- Hidden inner half of a puzzle's corner piece. It turns on a core and pushes three edge pieces round. Datum: the puzzle's middle; three neighbouring axes stand at 109.5 degrees to this part's own.
- Core arm: 5.2 mm across at its end, 11 mm out, thickening inward by 0.6 degrees a side.
- Edge pieces: flat contact square to each neighbouring axis, 6.94 mm out. Their feet slide in a sphere of 13.8 mm radius and reach in to 11.8 mm.
- Three 4 mm balls, each 17 mm off a neighbouring axis and 5.44 mm along it, click 0.5 mm into the edges. Uncovered, they must stay in, under 1 mm proud. Behind each is a spring, 3.6 mm across, loaded from the cap's side.
- Outer cap, ABS, never removed: 11 mm hub seating 14.6 mm out, with a 5.9 mm spigot down to 12 mm. The hub also backs the ball springs, 5.8 mm behind each ball's middle, and the cap's ribs roof the balls' channels.
- Blocked twist: 0.1 N m.
- 1,200,000 a year.

The cap is ABS and stays on for good, so this half is ABS too and the two are solvent-cemented. The spigot's socket is 6.0 mm, which leaves 0.1 mm for the cement.

A dome 1.5 mm thick forms the spherical room. From it a stem, 8.5 mm across, reaches in to 6 mm from the datum. Its bore is 5.5 mm at the arm's end and tapers with the arm, so the play is 0.3 mm over about 4.4 mm of length, behind a short lead-in.

The balls load from the cap's side, so their channels are open that way, which also lets the mould draw them. Toward the edge each channel closes to a 3.6 mm mouth. A 4 mm ball stops there 0.73 mm proud. The two mould halves shut on each other in the mouths, so no slide is needed.

The sliding faces are 1.5 mm walls, stiffened by cheeks beside the channels.

The part in CadQuery (millimetres):

```python
"""Centre body."""

from math import acos, degrees, radians, sqrt, tan, sin, cos
import cadquery as cq

CELL = 34  # side of one of the nine triangles of a face
CUT = CELL / sqrt(24)  # the plane on which a layer turns; the axis springs hold centres and edges together on it
FACE = 3 * CUT
SPREAD = degrees(acos(-1 / 3))  # between two axes
CENTRE_R = 1.5
GAP = 0.2  # running clearance
WALL = 1.5
DRAFT = 0.6
LEAD_IN = 0.3
BALL_ROOM = 1  # under a centre, where the layer balls pass
TIP_GAP = 0.4
TIP_BASE = 5 * CUT + GAP / 2
CENTRE_BOTTOM, CENTRE_TOP = CUT + BALL_ROOM, TIP_BASE - TIP_GAP
ROOM_R = 13.8
DOME_R = ROOM_R + WALL
SPIGOT_D = 6
HUB_D = 11
HUB_END = 14.6
HUB_SPIGOT_L = 2.6
FLOAT = 1  # over the end of an arm, so that the centre seats on its three edges and never on the core
ARM_END = HUB_END - HUB_SPIGOT_L - FLOAT
JOURNAL_D = 5.5
STEM_D = 8.5
STEM_END = 6
BALL_D, POCKET_D, MOUTH_D, MOUTH_LAND = 4, 4.2, 3.6, 0.4
LAYER_ORBIT = 17
LAYER_CLICK = 0.5
DETENT_SPRING = {"wire": 0.3, "outer": 3.6, "active_coils": 4, "free_length": 5.7, "fitted_length": 4.5}
DETENT_SEAT = sqrt((BALL_D / 2) ** 2 - (DETENT_SPRING["outer"] / 2 - DETENT_SPRING["wire"]) ** 2)
DETENT_L = DETENT_SEAT + DETENT_SPRING["fitted_length"]  # from a ball's middle to the far end of its spring
LAYER_BALL = CUT + LAYER_CLICK - BALL_D / 2
AXES = [
    cq.Location((0, 0, 0), (0, 0, 1), turn)
    * cq.Location((0, 0, 0), (0, 1, 0), SPREAD)
    * cq.Location((0, 0, 0), (0, 0, 1), 180)
    for turn in (0, 120, 240)
]
SIDES = [cq.Plane(axis) for axis in AXES]


def block(plane, height=6 * CELL):
    """A wide block standing on the plane."""
    return cq.Workplane(plane).rect(6 * CELL, 6 * CELL).extrude(height)


def centre_cell(inset=0):
    cell = block(cq.Plane(origin=(0, 0, CENTRE_BOTTOM + inset)), CENTRE_TOP - CENTRE_BOTTOM - 2 * inset)
    for side in SIDES:
        foot = cq.Plane(origin=side.zDir * (inset - FACE), xDir=side.xDir, normal=side.zDir)
        cell = cell.intersect(block(foot, CUT + FACE - 2 * inset))
    return cell


def centre_cap_side():
    # All above the zigzag seam of cap and body: a mitre in the grooves between the pieces
    corners = [side.zDir + cq.Vector(0, 0, 1) for side in SIDES]
    halves = [block(cq.Plane(origin=(0, 0, FACE), normal=way)) for way in corners]
    low = block(cq.Plane(origin=(0, 0, CENTRE_BOTTOM + CENTRE_R)))
    cap_side = block(cq.Plane(origin=(0, 0, CENTRE_TOP - CENTRE_R)))
    for one, other in ((0, 1), (0, 2), (1, 2)):
        cap_side = cap_side.union(low.intersect(halves[one]).intersect(halves[other]))
    return cap_side


def centre_blank():
    return centre_cell().edges().fillet(CENTRE_R)


def ball_slot(width, end, bottom, top):
    """A round-ended slot on the layer balls' orbit, open outward."""
    return (
        cq.Workplane("XY", origin=(0, 0, bottom))
        .moveTo(end, width / 2)
        .lineTo(LAYER_ORBIT, width / 2)
        .threePointArc((LAYER_ORBIT - width / 2, 0), (LAYER_ORBIT, -width / 2))
        .lineTo(end, -width / 2)
        .close()
        .extrude(top - bottom)
    )


back = LAYER_BALL - DETENT_L - BALL_D / 2  # room for the spring at its free length

# one ball channel, along the neighbouring axis, open toward the cap
pocket_end = LAYER_ORBIT + POCKET_D / 2
pocket_top = CUT - MOUTH_LAND
slope = radians(SPREAD - 2 * DRAFT)
run, rise = BALL_D * sin(slope), BALL_D * cos(slope)
channel = ball_slot(POCKET_D, pocket_end, back, pocket_top)
channel = channel.union(
    cq.Workplane("XZ")
    .polyline([
        (pocket_end, back),
        (pocket_end + run, back + rise),
        (pocket_end + run, pocket_top + rise),
        (pocket_end, pocket_top),
    ])
    .close()
    .extrude(POCKET_D / 2, both=True)
)
# the mouth is narrower than the ball
channel = channel.union(ball_slot(MOUTH_D, LAYER_ORBIT + MOUTH_D, back, CUT + GAP))

# cheeks of the channels
cheek_end = LAYER_ORBIT + BALL_D / 4
cheek_l = 2 * BALL_D
cheek_w = POCKET_D / 2 + WALL
cheek_tip_w = cheek_w - cheek_l * tan(radians(2 * DRAFT))
hub_room = cq.Workplane("XY").circle(HUB_D / 2 + 2 * GAP).extrude(CENTRE_TOP, both=True)
inside = cq.Workplane("XY").sphere(DOME_R).rotate((0, 0, 0), (0, 0, 1), 60)
for side in SIDES:
    cheek = (
        cq.Workplane(side)
        .polyline([
            (cheek_end - cheek_l, -cheek_w),
            (cheek_end, -cheek_tip_w),
            (cheek_end, cheek_tip_w),
            (cheek_end - cheek_l, cheek_w),
        ])
        .close()
        .extrude(CUT - WALL)
    )
    inside = inside.union(cheek.cut(hub_room))
# land for the cap's hub
inside = inside.cut(cq.Workplane("XY", origin=(0, 0, HUB_END)).circle(HUB_D / 2).extrude(WALL))
inside = inside.intersect(centre_cell(WALL))

stem = (
    cq.Workplane("XY", origin=(0, 0, STEM_END))
    .circle(STEM_D / 2)
    .extrude(ROOM_R - STEM_END, taper=-DRAFT)
)
# bearing on the core's arm, open right through
stem = stem.cut(
    cq.Workplane("XY", origin=(0, 0, STEM_END))
    .circle(JOURNAL_D / 2 + (ARM_END - STEM_END) * tan(radians(DRAFT)))
    .extrude(ROOM_R, taper=DRAFT)
)
# lead-in
stem = stem.cut(
    cq.Workplane(
        obj=cq.Solid.makeCone(JOURNAL_D / 2 + 2 * LEAD_IN, JOURNAL_D / 2, 2 * LEAD_IN, cq.Vector(0, 0, STEM_END))
    )
)

body = (
    centre_blank()
    .cut(centre_cell(WALL))
    .cut(centre_cap_side())
    .union(inside)
    .cut(cq.Workplane("XY").sphere(ROOM_R).rotate((0, 0, 0), (0, 0, 1), 60))
    .union(stem)
)
# socket for the cap's spigot
body = body.cut(
    cq.Workplane("XY", origin=(0, 0, HUB_END)).circle(SPIGOT_D / 2).extrude(-(HUB_SPIGOT_L + GAP))
)
for axis in AXES:
    body = body.cut(cq.Workplane(obj=channel.val().moved(axis)))

result = body
```
